- Takes 100 A from a 25 mm² cable and turns it through 90 degrees into a contact sleeve; 2 kA for one second in a fault.
- Datum: where the cable's axis passes the sleeve's axis.
- Cable: crimped on site with the DIN 46235 die for 25 mm², in one wide crimp. The cable's end of the part is 45 mm from the datum.
- Sleeve: 9 mm across, seats 0.25 mm behind the cable's axis. Its 5.04 mm spigot passes through 3.25 mm of metal and is riveted to a 7 mm head.
- A latch pocket lies 1 mm in front of the cable's axis, from 7 to 18.2 mm along it, and needs at least 0.8 mm of insulation to this part.
- Pull along the cable: 150 N.
- 50,000 a year, moulded into nylon.

The crimp fixes one end: the standard's section for 25 mm², 7 mm bore in 10 mm outside, bored 12 mm deep for a single wide crimp. That leaves 40 mm² of copper. I therefore turn the whole part from 10 mm bar of soft copper ETP, which also crimps and rivets without cracking, and silver plate it.

The latch pocket takes the room in front of the axis. From 20 mm inward I mill the bar to a half-round tongue, 4.75 mm thick. It keeps 37 mm², and its flat face is the seat for the sleeve.

At the end a second flat on the round side leaves 3.25 mm for the rivet's head to bear on. The section leading to it is 29 mm², or 3.4 A/mm² at 100 A.

The eye is reamed to 5 mm, 0.04 under the spigot, with a small countersink to start it.

The part in FreeCAD (millimetres):

```python
"""Crimp terminal."""

import FreeCAD as App
import Part
from FreeCAD import Vector

NECK_X = 8.75
CRIMP_D, CRIMP_END = 10, -45
CRIMP_BORE, CRIMP_L = 7, 12  # the 7 x 10 section of DIN 46235 for 25 mm2, for one wide crimp with die 10
TONGUE_X, TONGUE_Y, TONGUE_BEVEL, EYE_T, EYE_Y = 9, -20, 2.5, 3.25, -4.5
SPIGOT_D = 5


def turned(points):
    wire = Part.makePolygon([Vector(x, y, 0) for x, y in points + points[:1]])
    return Part.Face(wire).revolve(Vector(0, 0, 0), Vector(0, 1, 0), 360)


def terminal_blank():
    blank = turned([(0, CRIMP_END), (CRIMP_D / 2 - 0.4, CRIMP_END), (CRIMP_D / 2, CRIMP_END + 0.4),
                    (CRIMP_D / 2, CRIMP_D / 2 - TONGUE_BEVEL), (CRIMP_D / 2 - TONGUE_BEVEL, CRIMP_D / 2), (0, CRIMP_D / 2)])
    # half-round tongue behind the latch
    blank = blank.cut(Part.makeBox(CRIMP_D, -CRIMP_END, 2 * CRIMP_D,
                                   Vector(TONGUE_X - NECK_X - CRIMP_D, TONGUE_Y, -CRIMP_D)))
    # flat for the rivet's head
    blank = blank.cut(Part.makeBox(CRIMP_D, -CRIMP_END, 2 * CRIMP_D,
                                   Vector(TONGUE_X - NECK_X + EYE_T, EYE_Y, -CRIMP_D)))
    return blank.removeSplitter()


floor = CRIMP_END + CRIMP_L
terminal = terminal_blank()
terminal = terminal.cut(turned([(0, CRIMP_END), (CRIMP_BORE / 2 + 0.4, CRIMP_END), (CRIMP_BORE / 2, CRIMP_END + 0.4),
                                (CRIMP_BORE / 2, floor), (0, floor + 0.3 * CRIMP_BORE)]))

# eye, reamed for the sleeve
eye = Vector(TONGUE_X - NECK_X, 0, 0)
sink_r = SPIGOT_D / 2 + 0.25
terminal = terminal.cut(Part.makeCylinder(SPIGOT_D / 2, CRIMP_D, eye, Vector(1, 0, 0)))
terminal = terminal.cut(Part.makeCone(sink_r, 0, sink_r, eye, Vector(1, 0, 0)))

result = terminal.removeSplitter()
Part.show(result)
```
